- Beam in the middle of a mower's track; carries two road-wheel axles and the belt-tensioning roller.
- Datum: rear support bar. Forward and up are positive, in mm, along the hull's axes, which lean 11.5 degrees nose down; the upward load and the 94 down to the ground are square to level ground.
- Support bars, 36 diameter: (0, 0) and (358, -20).
- Road axles, 20 diameter: (102, -182) and (340, -133). Their inner bearings stand 14.5 either side of the mid-plane.
- Roller axle, 20 diameter: (-110, 41). It slides 24 up and aft at 50 degrees, and 22 back.
- An M8 jack screw pushes it from a 16 x 16 x 40 block centred 66 behind it on that line; a spanner must reach the lock nut.
- Keep clear of wheels of radius 125 at (-136, -174) and 152 at (596, -10).
- Load: 4.4 kN up on either road axle; 390 N sideways per axle at the ground, 94 below it.
- Mud and water. 120 a year.

Everything lies in one plane, so one flat plate can locate both bars, three axles and the tensioner. It is laser-cut from 10 mm S355, welded to the bars and painted.

Sideways load in turns governs the thickness. At the rear leg, about 58 mm wide, 390 N acts 206 mm below: 80 N m on a modulus of 58 x 10² / 6 = 967 mm³, or some 83 MPa. The upward loads act on edge, where the plate is stiff.

Axle holes are 20.2 mm. Spacers between plate and bearings clamp on both faces, so the plate also holds the axles square. The roller's slot has the same width and gives 46 mm of travel.

The jack block sits in a close recess, with a 12 mm slot for its screw. Behind it the plate is cut away in a 36 mm gap for the spanner. A large opening between the bars saves weight, and 30 mm radii surround the road axles.

The part in build123d (millimetres):

```python
"""Keel. The beam in the middle of the belt: the road wheels hang on it, and the top roller slides in it.
Drawn from the drive sprocket's axis, with x forward and y up along the hull; the brief's datum, the rear bar, is at (-596, 10)."""

import math
from build123d import *

B6204 = (20, 47, 14)
WHEELBASE = 750
CARCASS, TREAD = 9, 15  # belt's body and its lugs
DRIVE_R = 140
ROAD_R = 70
ROAD_X = (-143, 100)
AXLE_Z = DRIVE_R + CARCASS + TREAD
TILT = 11.5  # the hull leans nose down
HULL = Location((WHEELBASE / 2, 0, AXLE_Z), (0, TILT, 0))  # hull, hood and track frames are measured from the sprockets' axis


def in_hull(x, z):
    """A point of the side view, in the hull's own x and z."""
    p = (HULL.inverse() * Pos(x, 0, z)).position
    return p.X, p.Z


ROAD_WHEELS = [in_hull(x, ROAD_R + CARCASS + TREAD) for x in ROAD_X]
TOP_ROLLER = (-706, 51)
KEEL_T = 10
BAR_D = 36
BARS = ((-596, 10), (-238, -10))
SLOT_WAY, SLOT_TRAVEL = 130, (22, 24)  # the top roller slides into the belt's bend: 23 of slack, 28 of take-up
BLOCK, BLOCK_L, JACK_L, JACK_DROP = 16, 40, 100, 66  # jack screw's block and length; block from the top roller, whose rim the lock nut clears
SPANNER_GAP = 36  # in the keel, round that nut


def polar(r, angle, centre=(0, 0)):
    return centre[0] + r * math.cos(math.radians(angle)), centre[1] + r * math.sin(math.radians(angle))


def heading(a, b):
    return math.degrees(math.atan2(b[1] - a[1], b[0] - a[0]))


def outline(*corners):
    """A flat face through corners (x, y), or (x, y, radius) where it is rounded."""
    face = Face(Wire.make_polygon([c[:2] for c in corners]))
    for x, y, *radius in corners:
        if radius:
            face = face.fillet_2d(radius[0], [face.vertices().sort_by_distance((x, y, 0))[0]])
    return face if face.normal_at().Z > 0 else -face


def round_end(before, centre, radius, after):
    """The corner of an anticlockwise outline that runs from before, round a circle, to after."""
    a = heading(centre, before) + math.degrees(math.acos(radius / math.dist(centre, before)))
    b = heading(centre, after) - math.degrees(math.acos(radius / math.dist(centre, after)))
    half = (b - a) % 360 / 2
    return (*polar(radius / math.cos(math.radians(half)), a + half, centre), radius)


def holes(d, points):
    """Cuts round holes in the sketch that is being drawn."""
    with Locations(*points):
        Circle(d / 2, mode=Mode.SUBTRACT)


def on_slot(out, aside=0):
    """A point (x, z) so far out along the tensioner's slot from the top roller."""
    return polar(aside, SLOT_WAY - 90, polar(out, SLOT_WAY, TOP_ROLLER))


(slack, taut), prong, notch = SLOT_TRAVEL, BLOCK_L / 2 + 12, SPANNER_GAP / 2
a, b, c, d, top = (-570, -95), (-430, -149), (-310, -133), (-195, -50), (-600, 55)
with BuildPart() as keel:
    with BuildSketch():
        tail = [round_end(top, on_slot(taut), 22, on_slot(-slack, -prong)), on_slot(-slack, -prong), (*on_slot(-JACK_DROP - 20, -prong), 6),
                on_slot(-JACK_DROP - 20, -notch), on_slot(-JACK_DROP, -notch), on_slot(-JACK_DROP, notch), on_slot(-JACK_DROP - JACK_L, notch)]
        add(outline(*tail, a, round_end(a, ROAD_WHEELS[0], 30, b), b, c, round_end(c, ROAD_WHEELS[1], 30, d), d, (-195, 30, 25), top))
        add(outline((-520, -85, 20), (-295, -70, 20), (-295, 2, 20), (-540, 17, 20)), mode=Mode.SUBTRACT)
        holes(BAR_D + 0.4, BARS)
        holes(B6204[0] + 0.2, ROAD_WHEELS)
        with Locations(on_slot((taut - slack) / 2)):  # belt tensioner
            SlotCenterToCenter(slack + taut, B6204[0] + 0.2, rotation=SLOT_WAY, mode=Mode.SUBTRACT)
        with Locations(on_slot(-JACK_DROP)):
            Rectangle(BLOCK + 0.4, BLOCK_L + 0.4, rotation=SLOT_WAY, mode=Mode.SUBTRACT)
            Rectangle(2 * (JACK_DROP - slack), 12, rotation=SLOT_WAY, mode=Mode.SUBTRACT)
    extrude(amount=KEEL_T / 2, both=True)

result = keel.part
```
